- The hand lever that charges a breaker's closing spring pushes a ratchet wheel round through this part, then drags it back over three teeth.
- Datum: ratchet axis, lever at rest; angles from forward horizontal, upward positive.
- Pivot: 8 mm pin on the lever, at radius 48 mm and 58°.
- Ratchet: 5 mm thick, 24 teeth, roots at radius 28 mm, crests at 31 mm. The radial face to be pushed stands at 6°; the push is downward, toward smaller angles.
- Return spring: 6 N, hooked to a 4 mm pin pressed into the part, 20 mm from the pivot toward 183°. It pulls toward 105°.
- Worst load: someone pulls the lever with 250 N against the charged stop, 250 N × 215 / 29.5 mm = 1.8 kN at the tooth.
- 10,000 charges, greased; 3,000 parts a year.

The pawl works as a strut, pushing the tooth down from a pivot 37 mm above it. Once the lever has taken up 2° of slack, its line of thrust leans about 2.6° inward from square to the tooth's face, so load draws the tip into the tooth. The spring only has to bring it there.

A straight strut would foul the crests of the next teeth. The body therefore bows outward and passes the nearest with 1.6 mm to spare. The bow costs bending: where it is 7.9 mm wide, 1.8 kN × 7.3 mm / 52 mm³ plus 1.8 kN / 39.5 mm² comes to about 300 MPa. 16MnCr5 carries that, and case-hardening gives a tip that resists wear over a core that stays tough.

The part is flat and 5 mm thick like the ratchet, so it is fine-blanked, which leaves a square working edge at the tip. But the tip is a 56° corner, and left sharp that won't blank cleanly in 5 mm steel: the die would chip there and the edge would tear. So it has a 1 mm radius, which still leaves the tip 1.7 mm of the tooth's 3 mm face to push on. An arm behind the pivot holds the spring's pin. There, 6 N gives about 3 N at the tip.

The model, in build123d:

```python
"""Driving pawl, with the lever at rest. The ratchet's axis runs along x through y 286, z 128.5; +y is forward and +z up."""

from math import acos, atan2, cos, degrees, dist, radians, sin
from build123d import *

def polar(centre, r, angle):
    return centre[0] + r * cos(radians(angle)), centre[1] + r * sin(radians(angle))


def bearing(start, end):
    return degrees(atan2(end[1] - start[1], end[0] - start[0]))


PAWL_T = 5
PAWL_S = 32
PAWL_PIN_D = 8
NECKED_PIN_D = 4
CAM_SHAFT = (286, 128.5)
RATCHET_S = 47
TEETH = 24
RATCHET_R = 31
RATCHET_ROOT = 28
DRIVING_AT = 6
DRIVING_PIVOT = polar(CAM_SHAFT, 48, 58)
HANDLE_S = -55
HANDLE_T = 5
HANDLE_TAIL = polar(CAM_SHAFT, 44, -90)
DRIVE_PIVOT = (332, 178)
TRIP_PIVOT = (243, 284)
ANCHOR = polar(TRIP_PIVOT, 40, 10)
LATCH_ROLLER = (280.5, 330)
TRIP_SHAFT = (355, 300)
CLOSE_SHAFT = (355, 236)
MOON_D = 10
MOON_HOOK_S = 24
RETURN_S = 30
PIN_NECK = 2.4
NECK_END = 2.1
ANCHOR_NECK = 5.5
LATCH_NECK = 3.5
NECKED_PIN_L = 12
SCREW_EYE_WIRE, SCREW_EYE_R, SCREW_EYE_AT = 3.5, 4.75, 7.5
HOOK_AT, MOON_HOOK = NECKED_PIN_L - NECK_END, MOON_D / 2 + SCREW_EYE_AT + SCREW_EYE_R
RETURNS = {"closing pawl": (HOOK_AT - PAWL_S - PAWL_T, polar(DRIVE_PIVOT, 33, 80), PIN_NECK, 150),
           "trip lever": (RETURN_S, ANCHOR, ANCHOR_NECK, -75),
           "trip pawl": (RETURN_S, LATCH_ROLLER, LATCH_NECK, 213),
           "holding pawl": (PAWL_S + PAWL_T - HOOK_AT, polar(DRIVE_PIVOT, 19, 168), PIN_NECK, 90),
           "trip shaft": (MOON_HOOK_S, polar(TRIP_SHAFT, MOON_HOOK, 90), SCREW_EYE_WIRE, 168),
           "close shaft": (MOON_HOOK_S, polar(CLOSE_SHAFT, MOON_HOOK, 90), SCREW_EYE_WIRE, 176),
           "driving pawl": (-RATCHET_S - HOOK_AT, polar(DRIVING_PIVOT, 20, 183), PIN_NECK, 105),
           "handle": (HANDLE_S - HANDLE_T / 2 + HOOK_AT, HANDLE_TAIL, PIN_NECK, -10)}
ADD = Mode.ADD
CUT = Mode.SUBTRACT


def outline(*corners, mode=ADD):
    """A polygon; a corner with a third number is rounded to that radius."""
    face = Face(Wire.make_polygon([corner[:2] for corner in corners]))
    for u, v, *radius in corners:
        if radius:
            face = face.fillet_2d(radius[0], [face.vertices().sort_by_distance((u, v, 0))[0]])
    add(face if face.normal_at().Z > 0 else -face, mode=mode)


def discs(d, *centres, mode=ADD):
    with Locations(*centres):
        Circle(d / 2, mode=mode)


def holes(d, *centres):
    discs(d, *centres, mode=CUT)


def lever(a, ra, b, rb, mode=ADD):
    """Two round ends and the tangents between them."""
    way, spread = bearing(a, b), degrees(acos((ra - rb) / dist(a, b)))
    tail, nose = [polar(a, ra, way + turn) for turn in (spread, 180, -spread)], [polar(b, rb, way + turn) for turn in (-spread, 0, spread)]
    rim = [Edge.make_three_point_arc(*tail), Edge.make_line(tail[2], nose[0]), Edge.make_three_point_arc(*nose), Edge.make_line(nose[2], tail[0])]
    add(Face(Wire(rim)), mode=mode)


def tooth(centre, angle):
    """The root and the crest of the ramp that begins at that angle."""
    return polar(centre, RATCHET_ROOT, angle), polar(centre, RATCHET_R, angle + 360 / TEETH)


pivot = DRIVING_PIVOT
bore = PAWL_PIN_D
angle = DRIVING_AT
pin = RETURNS["driving pawl"][1]

root, crest = tooth(CAM_SHAFT, angle)
tip, r = polar(root, 1, bearing(root, crest)), bore / 2 + 5.5
with BuildPart() as pawl:
    with BuildSketch(Plane.YZ):
        # The first corner reaches 0.5 past the ratchet's ramp, so that its radius, which fine-blanking needs, lies on the ramp
        outline((*polar(tip, -0.5, angle + 4), 1), (*polar(tip, 9, angle + 4), 3), (*polar(tip, 19, angle + 38), 8), polar(pivot, r - 1, angle), polar(pivot, r - 4, angle + 180), (*polar(tip, 13, angle + 62), 6))
        lever(pivot, r, pin, 5)
        holes(bore, pivot)
        holes(NECKED_PIN_D, pin)
    extrude(amount=PAWL_T, dir=(1, 0, 0))

result = pawl.part
```
